- The live electrode of a plasma cleaner, which also carries the work: a 150 mm wafer or up to 2 kg of parts.
- Datum: centre of the top face; x right, y back.
- Chamber, earthed: side walls at x = ±95, door face at y = -108.5, back wall at y = 113.5. Keep at least 5 from all of them.
- Four ceramic posts below at (±65, ±72), 40 across.
- At each post an insulating bush passes through the tray: shank 8, cup 16 across on top, pressed down by a 500 N spring.
- Supply strap, 14 wide, lands on top at (-17, 92.5) with an M3 screw.
- Runs at 565 V. Takes about 200 W of heat, which leaves through the posts; it gets about 65 K hotter than the floor they stand on.
- Oxygen and CF4 plasma, vacuum. It must come out through the 190 × 89 front opening.
- 150 a year.

A flat plate does the whole job, so I cut it from 6 mm 5052 sheet. That thickness gives the strap's M3 screw 6 mm of thread and leads heat sideways to the posts. The surface stays bare and is cleaned for vacuum.

At 178 × 203 it clears the side walls by 6, the door by 7 and the back wall by 12, and passes the opening. The bush cups leave 178 mm free between opposite corners, enough for the wafer.

Fixed in round holes, a hot tray would push sideways on its ceramics. Each post is 97 mm from the centre, so the growth there is 97 × 24e-6 × 65 ≈ 0.15 mm. The four holes are therefore slots, 10 × 8.4, all pointing at the centre: the tray slides outward under its springs and stays centred.

The model, in build123d:

```python
"""Tray. The powered electrode, which carries the work. Its slots point to its middle: hot, it slides 0.15 on its posts, under the disc springs.
Its underside lies on z = 0, so the brief's datum, the top face, is at z = 6."""

import math
from build123d import *

ROOM_D = 222
FLANGE_T = 10
BODY_L = ROOM_D - FLANGE_T
FEED_AT = (-17, -10.5)
TRAY_W = 178
TRAY_D = 203
TRAY_T = 6
TRAY_Y = 98.5
STANDOFF_BORE = 8.4
STANDOFFS, TRAY_SLOT_L = [(x, y) for x in (-65, 65) for y in (-72, 72)], 10
INSULATOR_IN = 3
ROD_HEAD = 5
STRAP_Y = BODY_L - INSULATOR_IN - ROD_HEAD
STRAP_REACH = 13
STRAP_SCREW = (FEED_AT[0], STRAP_Y - STRAP_REACH - TRAY_Y)
CUT = Mode.SUBTRACT


def up(x, y, z, turn=0):
    """A place whose own z points up, turned about it by so many degrees."""
    return Location((x, y, z), (0, 0, turn))


with BuildPart() as tray:
    with BuildSketch():
        RectangleRounded(TRAY_W, TRAY_D, 6)
        with Locations(STRAP_SCREW):
            Circle(1.5, mode=CUT)  # M3
        with Locations(*[up(x, y, 0, math.degrees(math.atan2(y, x))) for x, y in STANDOFFS]):
            SlotOverall(TRAY_SLOT_L, STANDOFF_BORE, mode=CUT)
    extrude(amount=TRAY_T)

result = tray.part
```
